- Locks the depth rod of a drill's side handle, and frees it under a thumb with less than 10 N.
- Datum: the axis of the drill's nose. The rod runs parallel to it, 38 mm left and 12 mm up.
- Rod: 7.5 mm diameter. A channel 3.2 mm wide underneath holds a rack of 1.5 mm pitch and 1.1 mm depth, with its roots 0.2 mm below the rod's middle.
- Load: 100 N along the rod, backward.
- The catch rocks on a 3 mm pin, parallel to the rod, 29.5 mm left and 10.5 mm up.
- It sits in a window of the handle, 14 mm wide, open to the left. The window's back is 25.5 mm left, its floor 5 mm below the axis, its roof 18.8 mm above.
- A spring of 4 mm diameter pushes outward, 1.5 mm up, from 24.5 to 35 mm left: 6 N at rest, 10 N when pressed.
- It must stay in place with the rod out.
- 200,000 a year.

The spring sits 9 mm below the pin and the rod 8.5 mm beside it, so a simple rocker turns the spring's push into about 6 N upward on the rack. A tab outside the window reaches past the rod. Pressing it takes about 5 N.

Eight teeth share the load. Each is 0.6 mm thick at the root and 2.4 mm wide, so 100 N gives 100 / (8 × 0.6 × 2.4) = 9 MPa in shear. Their front is almost square and their back steep, with a narrow tip that finds the gaps. A swing of 11 degrees lowers them by 1.6 mm, enough to clear 1.1 mm of rack. At that point the catch's heel meets the window's back.

The rod lies in a fork 8.4 mm wide. A finger on the inner side meets the window's back when the rod is out, so the spring can't throw the catch over.

I mould it in glass-filled nylon, 13.6 mm wide, with pockets in both sides to avoid a thick lump. A peg guides the spring.

The model, in FreeCAD:

```python
"""Rod catch."""

import math
import FreeCAD as App
import Part
from FreeCAD import Vector

WINDOW = (14, -25.5, -5, 18.8)  # width, back, floor, roof
CATCH_PIVOT, CATCH_PIN, CATCH_SWING = (-29.5, 10.5), (3, 20), 11  # the catch rocks on a pin, ISO 2338: diameter, length
CATCH_SPRING = (1.5, 4, 10.5)
SPRING_SINK = 1
CATCH_FACE, CATCH_POCKET = [(-43.5, WINDOW[3] - 0.5), (-45, 12), (-44.5, 4.5), (-51, -0.5), (-51, -3.2)], [(-37.5, -0.5), (-37.5, 5.5), (-41.5, 5.5), (-42, 3), (-46.5, -0.5)]
ROD_AT = (-38, 12)
ROD_D = 7.5
RACK_W, RACK_PITCH, RACK_ROOT, RACK_DEPTH, CATCH_TEETH = 3.2, 1.5, 0.2, 1.1, 8  # in a channel under the rod
CATCH_TOOTH = [(0, 0), (0.02, RACK_DEPTH), (0.15, RACK_DEPTH), (0.52, 0.85), (0.6, 0)]  # square toward the work's push, steep behind, pointed for a lead-in
FORK_W = ROD_D + 0.4


def tan(degrees):
    return math.tan(math.radians(degrees))


def inset(points, by):
    """The polygon with each side moved inward."""
    ps = [Vector(u, v, 0) for u, v in points]
    turn = math.copysign(1, sum(a.cross(b).z for a, b in zip(ps, ps[1:] + ps[:1])))
    normals = [Vector(0, 0, turn).cross(b - a).normalize() for a, b in zip(ps, ps[1:] + ps[:1])]
    moved = [p + (m + n) * (by / (1 + m.dot(n))) for p, m, n in zip(ps, normals[-1:] + normals, normals)]
    return [(p.x, p.y) for p in moved]


def outline(points, offset, plane):
    """A closed polygon on the plane, moved along its normal."""
    if plane == "YZ":
        ps = [Vector(offset, u, v) for u, v in points]
    else:
        ps = [Vector(u, v, offset) for u, v in points]
    return Part.makePolygon(ps + ps[:1])


def prism(points, start, end, draft, plane="YZ"):
    """A polygon drawn from start to end along the plane's normal, narrowing by the draft."""
    narrowed = inset(points, tan(draft) * abs(end - start))
    return Part.makeLoft([outline(points, start, plane), outline(narrowed, end, plane)], True, True)


def rect(x0, x1, z0, z1):
    return [(x0, z0), (x1, z0), (x1, z1), (x0, z1)]


def peg(at, d, length, direction, draft):
    """A round pin that stands at a point along the direction, narrowing by the draft."""
    return Part.makeCone(d / 2, d / 2 - tan(draft) * length, length, Vector(*at), Vector(*direction))


def both_ways(points, start, end, draft):
    return prism(points, start, end, draft).fuse(prism(points, -start, -end, draft))


def rod_fork():
    return prism(rect(-10, 10, ROD_AT[0] - FORK_W / 2, ROD_AT[0] + FORK_W / 2 + 0.5), ROD_AT[1] - ROD_D / 2 - 0.2, 45, -0.6, "XY")


def tooth_row(tooth, first, count, width, origin):
    """A row of teeth that stand on the origin along x, a pitch apart from first on."""
    ridge = [(first + k * RACK_PITCH + x, z) for k in range(count) for x, z in tooth]
    profile = [(first, -0.2), *ridge, (ridge[-1][0], -0.2)]
    ps = [Vector(*origin) + Vector(x, -width / 2, z) for x, z in profile]
    return Part.Face(Part.makePolygon(ps + ps[:1])).extrude(Vector(0, width, 0))


(y, z), (wide, back, _, _), (spring_z, spring_d, spring_l), (pivot_y, pivot_z) = ROD_AT, WINDOW, CATCH_SPRING, CATCH_PIVOT
half, low, floor, seat_y = wide / 2 - 0.2, CATCH_FACE[-1][1], z - RACK_ROOT - RACK_DEPTH, back + SPRING_SINK - spring_l
heel = pivot_y + (back - pivot_y) / math.cos(math.radians(CATCH_SWING)) - (pivot_z - low) * tan(CATCH_SWING)  # meets the window's back when the catch is pressed
finger = [(back - 0.3, pivot_z), (back - 0.3, z + 5), (back - 2.5, z + 5), (back - 2.5, z + 2)]  # meets it when the rod is out

catch = both_ways([(heel, low), *finger, (y, z + 2), (y, CATCH_FACE[0][1]), *CATCH_FACE], 0, half, 0.6)
catch = catch.cut(both_ways(CATCH_POCKET, 1.2, half + 1, -1))
for way in (1, -1):
    catch = catch.cut(peg((0, pivot_y, pivot_z), CATCH_PIN[0] + 0.15, wide, (way, 0, 0), -0.55))
catch = catch.cut(rod_fork())
catch = catch.cut(both_ways(rect(seat_y, back, spring_z - spring_d / 2 - 0.6, spring_z + spring_d / 2 + 0.6), 0, half + 1, -0.6))
catch = catch.fuse(peg((0, seat_y - 1, spring_z), spring_d - 1.3, 4, (0, 1, 0), 3))  # guides the spring
catch = catch.fuse(
    Part.makeBox(2 * half, RACK_W - 0.6, ROD_D / 2, Vector(-half, y - (RACK_W - 0.6) / 2, floor - 0.1 - ROD_D / 2))
)  # runs in the rod's channel
catch = catch.fuse(tooth_row(CATCH_TOOTH, 0.03 - CATCH_TEETH * RACK_PITCH / 2, CATCH_TEETH, RACK_W - 0.8, (0, y, floor - 0.05)))

result = catch.removeSplitter()
Part.show(result)
```
